In a spring-applied motor brake this ring is pushed against a friction lining, 104 to 131 mm in diameter, and pulled back 0.2 mm by an electromagnet. Seen from the lining side, with all positions from the shaft axis, the magnet's pole faces run from radius 37 to 52 mm and from 63 to 76 mm; six 10 mm springs push with 286 N each at radius 69.5 mm, at 15° and every 60°, and six fixed 9 mm posts at radius 71 mm, at 45° and every 60°, must stop the ring from turning under 42 N m. Two 1.8 mm coil leads bend forward past its rim at 90°. The magnet must beat the springs clearly, and the yearly number is 3,000.

The ring has to carry flux, so it is mild steel, laser cut from plate and ground on both faces, because a 0.2 mm gap leaves no room for waviness. It is then blackened.

Its 152 mm outside and 74 mm bore match the poles. Thickness is settled by the flux that must cross from the inner pole to the outer. At radius 52 mm, 7.6 mm of steel at 1.7 T passes 4.2 mWb, and that flux pulls roughly 3 kN over the pole faces. The springs push with 1716 N.

Six open notches, 9.5 mm wide, slide on the posts with 0.25 mm a side. The 42 N m makes about 600 N at their radius. Even on one post that is only 9 MPa over 9 x 7.6 mm. A seventh notch of the same width at 90° lets the coil leads by.

The part in build123d (millimetres):

```python
"""Brake armature."""

from build123d import *

BRAKE_D = 152
BRAKE_BORE = 74
BRAKE_SPACERS = (71, 6, 45)
ARMATURE_T = 7.6
SPACER_D = 9

with BuildPart() as armature:
    with BuildSketch():
        Circle(BRAKE_D / 2)
        Circle(BRAKE_BORE / 2, mode=Mode.SUBTRACT)
        # Notches for the spacers, and one at the top for the coil's leads
        for count, first in (BRAKE_SPACERS[1:], (1, 90)):
            with PolarLocations(BRAKE_SPACERS[0] + 5, count, first):
                SlotCenterToCenter(10, SPACER_D + 0.5, mode=Mode.SUBTRACT)
    extrude(amount=ARMATURE_T)

result = armature.part
```
